Each side of a tracked mower has one beam that holds the track's wheels; we build 1,000 beams a year. Lengths run from the beam's middle, heights from the ground.

- Middle roller: 128 across, rim 24 wide, M16 axle at height 84. Its hub stack is 67 long.
- End idlers: 156 across, rim 24, M16 axles at height 98, adjustable from 252 to 334 out. Each sits in a fork 66.5 wide with a 36 mm upright tab, 118 inboard of the axle, that rises past the beam's top.
- Axle bolts are 100 long and their nuts take 20.
- Welded on: a bracket on the inner side, −102 to +198, height 78 to 135, itself a channel open downward, so that the roller's nut is reached from below; tension lugs on top, 108 to 118 out.

The track's guide teeth reach height 48 below the beam. Allow 2,200 N up on one idler, for a drop off a kerb. Mud and stones.

Both ends of every axle need support, so the beam is a channel open downward, bent from 4 mm S235. It is 76 wide: 68 inside takes the roller's stack with 1 mm to spare and the forks with 1.5, until the axle nuts draw the cheeks in. The bolts still have thread left.

The cheeks run from height 66 to 135, 18 above the guide teeth, and end in round noses past the slots. The slots are 17 wide, with centres from 252 to 334.

The wheels are taller than the beam, so the web is cut away for them. A window of 34 x 104 clears the roller. From 124 outward a 40 mm opening lets the idler and the fork's tab through; with the idler fully in, the tab is at 134.

That opening is the weak section. With the idler at 334, 2,200 × 210 / 7,900 mm³ = 58 MPa, far below yield.

The part in CadQuery (millimetres):

```python
"""Track beam. A channel, open downward, about the middle of its length on the floor."""

import cadquery as cq

SIDES = (1, -1)  # left, right
CLEAR = {3: 3.4, 4: 4.5, 5: 5.5, 6: 6.6, 8: 9, 10: 11, 16: 17}  # clearance holes by thread
EDGE_BREAK = 0.3  # the sheet pieces that are too large to tumble are brushed on both sides after the laser
CARCASS = 9
TREAD = 11
IDLER_D = 156
ROLLER_D = 128
AXLE_Z, ROLLER_Z = TREAD + CARCASS + IDLER_D / 2, TREAD + CARCASS + ROLLER_D / 2
BEAM_W, BEAM_T, BEAM_TOP, BEAM_BOTTOM = 76, 4, 135, 66
BEAM_WEB_HALF, BEAM_NOSE_R, BEAM_NOSE_AT = 322, 29, 326
SLOT_IN, SLOT_OUT = 252, 334
FORK_OPENING, FORK_FROM, ROLLER_WINDOW = 40, 124, (34, 104)

end = BEAM_NOSE_AT + BEAM_NOSE_R

# The outside: the bent web, and the sides with their round noses
beam = (
    cq.Workplane("XY", origin=(0, 0, BEAM_BOTTOM))
    .box(BEAM_W, 2 * BEAM_WEB_HALF, BEAM_TOP - BEAM_BOTTOM, centered=(True, True, False))
    .edges("|Y and >Z")
    .fillet(2 * BEAM_T)
)
noses = (
    cq.Workplane("YZ", origin=(0, 0, BEAM_BOTTOM + BEAM_NOSE_R))
    .slot2D(2 * end, 2 * BEAM_NOSE_R)
    .extrude(BEAM_W / 2, both=True)
)

# The inside of the channel
inside = (
    cq.Workplane("XY", origin=(0, 0, BEAM_BOTTOM - 10))
    .box(BEAM_W - 2 * BEAM_T, 2 * end + 20, BEAM_TOP - BEAM_T - BEAM_BOTTOM + 10, centered=(True, True, False))
    .edges("|Y and >Z")
    .fillet(BEAM_T)
)
beam = beam.union(noses).cut(inside)

# Openings in the web
window = cq.Workplane("XY").rect(*ROLLER_WINDOW).extrude(2 * BEAM_TOP).edges("|Z").fillet(4)
forks = (
    cq.Workplane("XY")
    .pushPoints([(0, s * (FORK_FROM + 150)) for s in SIDES])
    .rect(FORK_OPENING, 300)
    .extrude(2 * BEAM_TOP)
    .edges("|Z")
    .fillet(4)
)
beam = beam.cut(window).cut(forks)

# Axle slots and roller holes through both sides
slots = (
    cq.Workplane("YZ", origin=(0, 0, AXLE_Z))
    .pushPoints([(s * (SLOT_IN + SLOT_OUT) / 2, 0) for s in SIDES])
    .slot2D(SLOT_OUT - SLOT_IN + CLEAR[16], CLEAR[16])
    .extrude(BEAM_W, both=True)
)
roller_holes = cq.Workplane("YZ", origin=(0, 0, ROLLER_Z)).circle(CLEAR[16] / 2).extrude(BEAM_W, both=True)
beam = beam.cut(slots).cut(roller_holes)

# The long cut edges are broken on both sides; round holes and the lines of the bends are left out
beam = beam.edges().filter(
    lambda e: e.Length() > 5 * BEAM_T
    and not e.IsClosed()
    and abs(e.Length() - 2 * BEAM_WEB_HALF) > 0.01
).chamfer(EDGE_BREAK)

result = beam
```
